A removable drone wing is held on by a pin that snaps into a sprung plate as the wing slides home; two wings make 200 pins a year. Distances run from the face of the wing's nylon root rib. On the wing side the pin sits in a 6.3 mm bore 7.3 mm deep, and an M3 x 10 screw comes through the 4.5 mm floor behind it. On the fuselage side it enters a 7.2 mm hole that is 16.2 mm deep. The plate, 1.5 mm thick with its middle 10.2 mm out, rests with its edge 1.9 mm from the pin's axis and can be pushed 2.2 mm away. The latch must hold the 8 kg aircraft hung from one wing tip, and must survive many connections outdoors.

Everything is round about one axis, so the pin is turned from bar. Stainless steel 304 needs no coating that the plate would scrape off.

The pin is 6 mm across and 22.5 mm long: 7.3 mm in the rib and 15.2 mm outside. Its tip is only 2 mm across, so it passes the resting plate's edge with 0.9 mm to spare. A cone 3.3 mm long then pushes the plate aside by 1.1 mm.

The groove is 2 mm wide for the 1.5 mm plate, and 3.4 mm across at its floor, which leaves the plate 0.2 mm short of it. Its walls are square, so a pull cannot cam the plate out. Hung from a tip, the aircraft pulls with 80 N; over the groove's 9.1 mm² that is 9 MPa. The plate holds the pin on one side only, at most 3 mm off its axis, so the pull also bends it: 240 N mm over the groove's section modulus of 3.9 mm³ adds 62 MPa. The sum, 71 MPa, is well under the 200 MPa or so at which 304 yields.

The other end is tapped M3 for 7 mm. The screw reaches 5.5 mm into it.

The model, in CadQuery:

```python
"""Latch pin. Along Z from its tip. The cone pushes the plate down until it rises into the groove."""

import cadquery as cq

PIN_D, PIN_L, PIN_TAP, PIN_TIP_D, PIN_CONE = 6, 22.5, 7, 2, 3.3
PIN_GROOVE_D, PIN_GROOVE_W, PIN_NOSE = 3.4, 2, 4

r, groove = PIN_D / 2, (PIN_NOSE, PIN_NOSE + PIN_GROOVE_W)
pin = (
    cq.Workplane("XZ")
    .polyline([(0, 0), (PIN_TIP_D / 2, 0), (r, PIN_CONE), (r, groove[0]), (PIN_GROOVE_D / 2, groove[0]), (PIN_GROOVE_D / 2, groove[1]),
               (r, groove[1]), (r, PIN_L), (0, PIN_L)])
    .close()
    .revolve(360, (0, 0, 0), (0, 1, 0))
    .faces(">Z").workplane().hole(3, PIN_TAP)
    .faces(">Z").workplane().hole(2.5, PIN_TAP + 2)
)

result = pin
```
